Two of these halves close a gearbox that carries a mower's drive at 3,600 rpm and also the pivot of its lifting head. From the output axis, the middle and input shafts lie 60 and 120 mm along one line. The gears are 30 mm wide, centred on the joint plane, and at most 82.5 mm across. Each half takes three 25 × 52 × 15 bearings, whose inner faces are 20 mm from the joint, and 40 × 7 seals at output and input. A steel plate lies against each half 50 mm from the joint, with a 77 mm hole round the output, a 46 mm hole round the input and two 24 mm holes for reaching the oil plugs, 172 mm along the line of the shafts and 22 mm to either side of it. Beyond the plate, from 65 to 79 mm, a bronze bush of 63.93 mm bore swings on the half with up to 7 kN. The box holds 0.35 l of oil and needs M10 ports for filling, level and draining. Outdoor use; 600 halves a year.

Bearing seats, an oil room and a pivot in one piece suit grey iron, sand cast with a core for the room. All joint features lie symmetrically about the line of the shafts, so one casting serves as both halves. The port in its rim is on top in one half, for the breather, and below in the other, for the drain. The level port lies 14 mm below the shafts and runs over at about 0.35 l; 22 mm below them, in line with the plate's hole, it would do so at about 0.29 l, which is 0.06 l short. In the other half it lies 14 mm above them, so both 24 mm holes in the plate must move too. As only 4 mm would be left between them, the plate's designer is asked for one slot in their place, 24 mm wide and 52 mm long, square across the line of the shafts.

Walls are 7 to 8 mm, with 2° of draft and 3 mm fillets. The pads for screws and dowels inside the room have the same draft, which widens them by 1.4 mm from the joint to the floor, and the same fillets at their feet; straight and sharp, they would tear the core as it leaves its box. Where they meet the side walls and each other they are still sharp, and need fillets before the core box is made. The outer bosses for bolts, screws and the level port have their draft but meet the walls sharp; they need fillets before the pattern is made. Six bosses for M8 bolts reach out to the plates, so the same bolts clamp halves and plates. Two M6 screws and two 5 mm dowels hold the halves together before that.

The trunnion is machined to 63.82 mm, which leaves 0.11 mm of play in the bush. With its 40 mm bore, 7 kN at 8 mm from the root gives about 3 MPa. The 8 mm wall round the hub's foot is loaded far more: 7 kN × 48 mm = 336 N m bends it to about 65 to 90 MPa, taken as a round plate of 65 mm radius about a hub of 38 mm. The iron must therefore be EN-GJL-250, whose 250 MPa leaves a factor of nearly 3. The middle bearing's boss is blind, so it needs no seal. Joint face, seats and dowel holes are machined in one setting.

The part in CadQuery (millimetres):

```python
"""Gearbox half. Both halves are the same piece. The hole in its rim takes the breather on top and the drain plug below; the one in its side is the oil level in the half with the drain, and stays plugged in the other"""

from math import cos, radians, sin, tan
import cadquery as cq

CLEAR = {3: 3.4, 4: 4.5, 5: 5.5, 6: 6.6, 8: 9, 10: 11, 12: 13.5, 16: 17}  # clearance holes, ISO 273
SHAFT_BEARING = (25, 52, 15)
FLOAT = 0.1
MODULE = 2.5
PINION_TEETH = 17
GEAR_TEETH = 31
GEAR_GAP = MODULE * (PINION_TEETH + GEAR_TEETH)
CASE_R, CASE_ROOM, CASE_DEEP, CASE_BACK, CASE_W, CASE_HUB, CASE_BOSS, CASE_PCR, DRAFT = 72, 65, 20, 28, 50, 76, 24, 79, 2
TRUNNION_D, TRUNNION, SEAL = 64, (64, 80), (40, 7)
CASE_BOLTS = [(x + way * CASE_PCR * cos(radians(a)), CASE_PCR * sin(radians(a))) for x, way in ((0, 1), (-GEAR_GAP, -1)) for a in (-50, 0, 50)]
CASE_CLAMPS, CASE_DOWELS, CASE_PLUG = [(-GEAR_GAP / 2, y) for y in (-61, 61)], [(-GEAR_GAP / 2 + 17, y) for y in (-65, 65)], (-172, 14)  # the level port runs over at 0.35 l of oil
CASE_PAD, CASE_PAD_TOP, CASE_PORT, CASE_CAP, CASE_RELIEF = (30, 24), 74, (-8, 11), 45, 38  # pad of the radial plug; blind boss of the middle shaft

CAST_FILLET, CASE_STOCK, CASE_EAR, CASE_EAR_H, LEAD_IN, TRUNNION_PLAY = 3, 2, 20, 30, 0.8, 0.18  # the bush closes by 0.07 as it is pressed in
CASE_FLOOR = CASE_DEEP + SHAFT_BEARING[2] + FLOAT


def spin(profile, x=0):
    """Revolves corners (radius, z) about the upright axis at x."""
    return cq.Workplane("XZ", origin=(x, 0, 0)).polyline(profile).close().revolve(360, (0, 0, 0), (0, 1, 0))


def drafted(middle, d, low, high, foot=0):
    """A boss that is d across at the joint face and narrows by the draft; foot is a fillet at its lower end."""
    r = lambda z: d / 2 - z * tan(radians(DRAFT))
    if foot:
        corner = (r(low), low + 0.01)
        section = (
            cq.Sketch()
            .polygon([(0, low), (r(low) + foot + 0.1, low), corner, (r(high), high), (0, high), (0, low)])
            .vertices(cq.selectors.NearestToPointSelector((*corner, 0)))
            .fillet(foot)
        )
    else:
        section = cq.Sketch().polygon([(0, low), (r(low), low), (r(high), high), (0, high), (0, low)])
    return cq.Workplane("XZ", origin=(*middle, 0)).placeSketch(section).revolve(360, (0, 0, 0), (0, 1, 0))


def drafted_oval(radius, high):
    top = radius - high * tan(radians(DRAFT))
    section = (
        cq.Sketch()
        .polygon([(0, 0), (radius, 0), (top, high), (0, high), (0, 0)])
        .vertices(cq.selectors.NearestToPointSelector((top, high, 0)))
        .fillet(CAST_FILLET)
    )
    profile = cq.Workplane("YZ").placeSketch(section)
    end = profile.revolve(180, (0, 0, 0), (0, -1, 0))
    side = profile.extrude(-GEAR_GAP)
    part = end.union(side)
    return part.union(part.rotate((-GEAR_GAP / 2, 0, 0), (-GEAR_GAP / 2, 0, 1), 180))


def gear_room():
    """The hollow of a half, less the pads that take its clamp screws and dowels. Turned over about the line of the shafts, each pad takes its twin's place
    and widens toward the floor; its foot is sunk by 0.2, so that the fillet cuts the floor cleanly."""
    pads = [
        drafted(p, d, -CASE_DEEP - 0.2, 0, CAST_FILLET).rotate((0, 0, 0), (1, 0, 0), 180).val()
        for points, d in ((CASE_CLAMPS, CASE_EAR), (CASE_DOWELS, CASE_EAR - 4))
        for p in points
    ]
    return max(drafted_oval(CASE_ROOM, CASE_DEEP).val().cut(*pads).Solids(), key=lambda solid: solid.Volume())


def gearbox_casting():
    """Half of the case as cast, with its joint face on z = 0 and the output shaft on the axis."""
    case = drafted_oval(CASE_R, CASE_BACK)
    for p in CASE_BOLTS:
        case = case.union(drafted(p, CASE_BOSS, 0, CASE_W))
    for p in CASE_CLAMPS:
        case = case.union(drafted(p, CASE_EAR, 0, CASE_EAR_H))
    case = case.union(drafted(CASE_PLUG, CASE_EAR, CASE_DEEP, CASE_EAR_H))
    for p, top in (((0, 0), TRUNNION[1]), ((-GEAR_GAP, 0), CASE_W)):
        case = case.union(drafted(p, CASE_HUB + 2, CASE_BACK, top, CAST_FILLET))
    case = case.union(drafted((-GEAR_GAP / 2, 0), CASE_HUB - 6, CASE_BACK, CASE_CAP, CAST_FILLET))
    pad = (
        cq.Workplane("XY", origin=(CASE_PORT[0], CASE_PAD_TOP + CASE_STOCK - 10, 0))
        .placeSketch(cq.Sketch().rect(CASE_PAD[0], 20).vertices().fillet(CAST_FILLET))
        .extrude(CASE_PAD[1], taper=DRAFT)
    )
    return case.union(pad).cut(gear_room())


half = gearbox_casting()
r, (low, high) = (TRUNNION_D - TRUNNION_PLAY) / 2, TRUNNION
half = half.cut(spin([(r, low), (CASE_HUB, low), (CASE_HUB, high), (r - LEAD_IN, high), (r, high - LEAD_IN)]))
seat, seal, floor = SHAFT_BEARING[1] / 2, SEAL[0] / 2, CASE_FLOOR
for x, top, lead in ((0, TRUNNION[1], LEAD_IN), (-GEAR_GAP / 2, CASE_RELIEF, 0), (-GEAR_GAP, CASE_W, LEAD_IN)):
    mouth = [(seal, top - lead), (seal + lead, top)] if lead else [(seal, top)]
    section = [(0, CASE_DEEP), (seat + LEAD_IN, CASE_DEEP), (seat, CASE_DEEP + LEAD_IN), (seat, floor), (seal, floor), *mouth, (0, top)]
    half = half.cut(spin(section, x))
for points, d, deep in ((CASE_BOLTS, CLEAR[8], CASE_W), (CASE_CLAMPS, CLEAR[6], CASE_W), (CASE_DOWELS, 5, CASE_BACK), ([CASE_PLUG], 10, CASE_EAR_H)):
    half = half.cut(cq.Workplane("XY").pushPoints(points).circle(d / 2).extrude(deep))
half = half.cut(
    cq.Workplane("XY", origin=(0, CASE_PAD_TOP, 0)).box(CASE_R, 2 * CASE_STOCK, CASE_BACK, centered=(True, False, False))
)
half = half.cut(cq.Workplane("XZ", origin=(CASE_PORT[0], CASE_PAD_TOP, CASE_PORT[1])).circle(10 / 2).extrude(20))

result = half
```
